Needed: 2,000 a year of a part that sets the gap between a worm wheel and a ball bearing on a level shaft. Distances run from the wheel's face toward the bearing.

- Wheel: bore 25 mm, face at 0.
- Bearing 20 × 42 × 12: inner ring 27 mm across its shoulder, face at 9 mm.
- Shaft: 20 mm across from -3 mm onward, 25 mm before that. Its leading edge has a 0.8 mm chamfer.
- The wall in front of the bearing has a 37 mm bore from about 3 to 9 mm. The wall doesn't turn with the shaft.
- At assembly the body lies on its side with the bearing below. This part and then the wheel are stacked on it, and the shaft is pushed down through all three. They must stay in line by themselves.
- Clamping force: allow 5 kN. Dry, sealed space.

A plain 9 mm ring would carry the force but leave ring and wheel free to slide before the shaft arrives. So this spacer also centres them.

A collar 36.4 mm across sits in the wall's 37 mm bore. Its 0.3 mm of side play is less than the shaft's 0.8 mm chamfer, so the shaft finds the 20.1 mm bore. On the other side a spigot 24.9 mm across and 2.5 mm long enters the wheel's bore and ends half a millimetre before the shaft's step.

The collar stops at 6 mm, 3 mm short of the bearing, so it can't rub on the outer ring. From there a neck 26.5 mm across meets only the inner ring, on about 215 mm²; 5 kN gives 23 MPa. Free-cutting steel is ample. The part is turned from tube at both ends and blackened.

The part in CadQuery (millimetres):

```python
"""Tilt spacer."""

import cadquery as cq

TILT_BEARING, TILT_BEARING_X = (20, 42, 12), 65  # 6004
TILT_LIP = 37
WHEEL_BORE = 25
WHEEL_FACE = 12
TILT_WHEEL_X = 50


def turned(profile):
    """A solid of revolution about z, from its corners (radius, z)."""
    return cq.Workplane("XZ").polyline(profile).close().revolve(360, (0, 0), (0, 1))


TILT_SPACER = (TILT_BEARING[0] + 0.1, 26.5, TILT_BEARING_X - TILT_WHEEL_X - WHEEL_FACE / 2)
TILT_COLLAR, TILT_SPIGOT = (TILT_LIP - 0.6, 6), 2.5  # the collar centres the spacer in the bore, and its spigot the wheel, until the shaft comes


def tilt_spacer_profile():
    """The tilt spacer's outside, from the spigot to the bearing; the wheel lies against z = 0."""
    (_, outside, length), spigot, collar, wide = TILT_SPACER, WHEEL_BORE / 2 - 0.05, TILT_COLLAR[0] / 2, TILT_COLLAR[1]
    return [(spigot - 0.5, -TILT_SPIGOT), (spigot, 0.5 - TILT_SPIGOT), (spigot, 0), (collar, 0), (collar, wide - 1), (collar - 1, wide), (outside / 2, wide),
        (outside / 2, length)]


outside = tilt_spacer_profile()
bore = TILT_SPACER[0]

r, low, high = bore / 2, outside[0][1], outside[-1][1]

result = turned([(r, low + 0.3), (r + 0.3, low), *outside, (r + 0.3, high), (r, high - 0.3)])
```
